Stacked 134 mm high, 267 of these sheets and one end sheet form the stator of a three-phase hybrid stepper motor with 1.2° steps. All positions are from the motor's axis.

Requirements:
- Rotor: 61.7 mm across, 50 teeth, each 0.4 of the pitch wide. Air gap 0.15 mm.
- Housing: shrunk on to an outside of 98 mm; it cools the stack.
- Windings: twelve coils, one every 30°, each 51 turns of 0.71 mm wire, laid by a 2 mm needle that enters from the bore. Paper and play take 0.3 mm off each slot wall.
- End insulators: three pegs, 2.3 mm at the root, at radius 46 mm, at 0°, 120° and 240° from the first pole.
- Field: up to 833 Hz.
- The stack must hold together before it is wound.
- About 1.3 million sheets a year.

At more than a million a year the sheet is stamped, from 0.5 mm M400-50A, thin enough to limit eddy losses.

Fifty rotor teeth put 4 1/6 pitches between poles. Poles with four and three teeth in turn add half a pitch, so neighbours differ by 2/3 of a pitch. That makes three phases, repeating every third pole. The fours stand at 6.9° instead of 7.2°, which also widens each slot mouth by 0.24 mm for the needle.

The poles are 7.5 mm wide. The slots end at radius 43.5 mm, which leaves a 5.5 mm yoke. It carries half a pole's flux each way, so 3.75 mm would match the pole. The peg holes of 2.5 mm leave only 3 mm of it, but they lie on pole centrelines, where the flux parts and the pole's root adds iron.

Six half-sheared dimples of 2 mm lie in the yoke on the pole centrelines. Each peg is 0.02 mm larger than the pit it enters, so the press locks the sheets into a pack. The end sheet, on the side to which the pegs point, has 2 mm holes instead of dimples, so no peg stands 0.3 mm proud under the end insulator.

The model, in FreeCAD:

```python
"""Stator lamination."""

import math
import FreeCAD as App
import Part
from FreeCAD import Vector

SHEET = 0.5
STATOR_D, STATOR_BORE = 98, 62
POLES, POLE_W, SHOE, SLOT_BACK, SLOT_R = 12, 7.5, 34, 43.5, 0.7
POLE_PITCH = 360 / POLES
POLE_TEETH = ((4, 6.9), (3, 7.2))  # teeth and their pitch, on even and odd poles, counted from 0
ROTOR_TEETH, TOOTH_SHARE, TOOTH_H, TOOTH_R = 50, 0.4, 1, 0.4
TOOTH_PITCH = 360 / ROTOR_TEETH
PEG_R = 46
PEG_HOLE = 2.5
DIMPLE_D = 2
DIMPLE_H = 0.3
DIMPLE_GRIP = 0.02
STATOR_DIMPLE_R = 45.5


def lean(depth, angle):
    return depth * math.tan(math.radians(angle))


def polar(radius, angle):
    return turned((radius, 0), angle)


def turned(point, angle):
    """A point, with its corner radius if it has one, turned about the axis."""
    c, s = math.cos(math.radians(angle)), math.sin(math.radians(angle))
    return (point[0] * c - point[1] * s, point[0] * s + point[1] * c, *point[2:])


PEGS = [polar(PEG_R, 120 * k) for k in range(3)]
STATOR_DIMPLES = [polar(STATOR_DIMPLE_R, 30 + 60 * k) for k in range(6)]


def outline(corners):
    """A face through corners (x, y) or (x, y, radius)."""
    points = [Vector(c[0], c[1], 0) for c in corners]
    turns = []  # per corner: the point itself, or start, middle and end of its arc
    for i, corner in enumerate(corners):
        p = points[i]
        if len(corner) == 2:
            turns.append([p])
            continue
        radius = corner[2]
        a = (points[i - 1] - p).normalize()
        b = (points[(i + 1) % len(points)] - p).normalize()
        half = a.getAngle(b) / 2
        setback = radius / math.tan(half)
        middle = p + (a + b).normalize() * (radius / math.sin(half) - radius)
        turns.append([p + a * setback, middle, p + b * setback])

    edges = []
    for i, turn in enumerate(turns):
        edges.append(Part.LineSegment(turns[i - 1][-1], turn[0]).toShape())
        if len(turn) == 3:
            edges.append(Part.Arc(*turn).toShape())
    return Part.Face(Part.Wire(edges))


def slot_corners(pole, reach=STATOR_BORE / 2 - 2):
    """The winding slot that follows a pole (0 to 11), open to the bore between the two shoes."""

    def side(number):
        teeth, pitch = POLE_TEETH[number % 2]
        edge = ((teeth - 1) * pitch + TOOTH_SHARE * TOOTH_PITCH) / 2
        return [(reach, lean(reach, edge)), (SHOE, lean(SHOE, edge), TOOTH_R), (SHOE, POLE_W / 2, SLOT_R), (math.sqrt(SLOT_BACK**2 - POLE_W**2 / 4), POLE_W / 2, SLOT_R)]

    far = [turned((x, -y, *r), POLE_PITCH) for x, y, *r in side(pole + 1)[::-1]]
    return [turned(c, pole * POLE_PITCH) for c in [*side(pole), polar(SLOT_BACK, POLE_PITCH / 2), *far]]


def groove_corners(d, way, pitch, angle):
    """The gap between two teeth on a diameter d; way 1 cuts outward (stator), -1 inward (rotor)."""
    half = lean(d / 2, (pitch - TOOTH_SHARE * TOOTH_PITCH) / 2)
    mouth, root = d / 2 - way, d / 2 + way * TOOTH_H
    return [turned(c, angle) for c in [(mouth, -half), (root, -half, TOOTH_R), (root, half, TOOTH_R), (mouth, half)]]


def stator_grooves():
    poles = [(pole * POLE_PITCH, *POLE_TEETH[pole % 2]) for pole in range(POLES)]
    return [groove_corners(STATOR_BORE, 1, pitch, at + (k - (teeth - 2) / 2) * pitch) for at, teeth, pitch in poles for k in range(teeth - 1)]


def stator_sheet():
    ring = Part.makeCylinder(STATOR_D / 2, SHEET).cut(Part.makeCylinder(STATOR_BORE / 2, SHEET))
    openings = [outline(slot_corners(pole)) for pole in range(POLES)]
    openings += [outline(groove) for groove in stator_grooves()]
    cuts = [opening.extrude(Vector(0, 0, SHEET)) for opening in openings]
    cuts += [Part.makeCylinder(PEG_HOLE / 2, SHEET, Vector(x, y, 0)) for x, y in PEGS]
    return ring.cut(cuts)


sheet = stator_sheet()
sheet = sheet.cut([Part.makeCylinder(DIMPLE_D / 2, DIMPLE_H, Vector(x, y, 0)) for x, y in STATOR_DIMPLES])
sheet = sheet.fuse([Part.makeCylinder((DIMPLE_D + DIMPLE_GRIP) / 2, DIMPLE_H, Vector(x, y, SHEET)) for x, y in STATOR_DIMPLES])

result = sheet.removeSplitter()
Part.show(result)
```
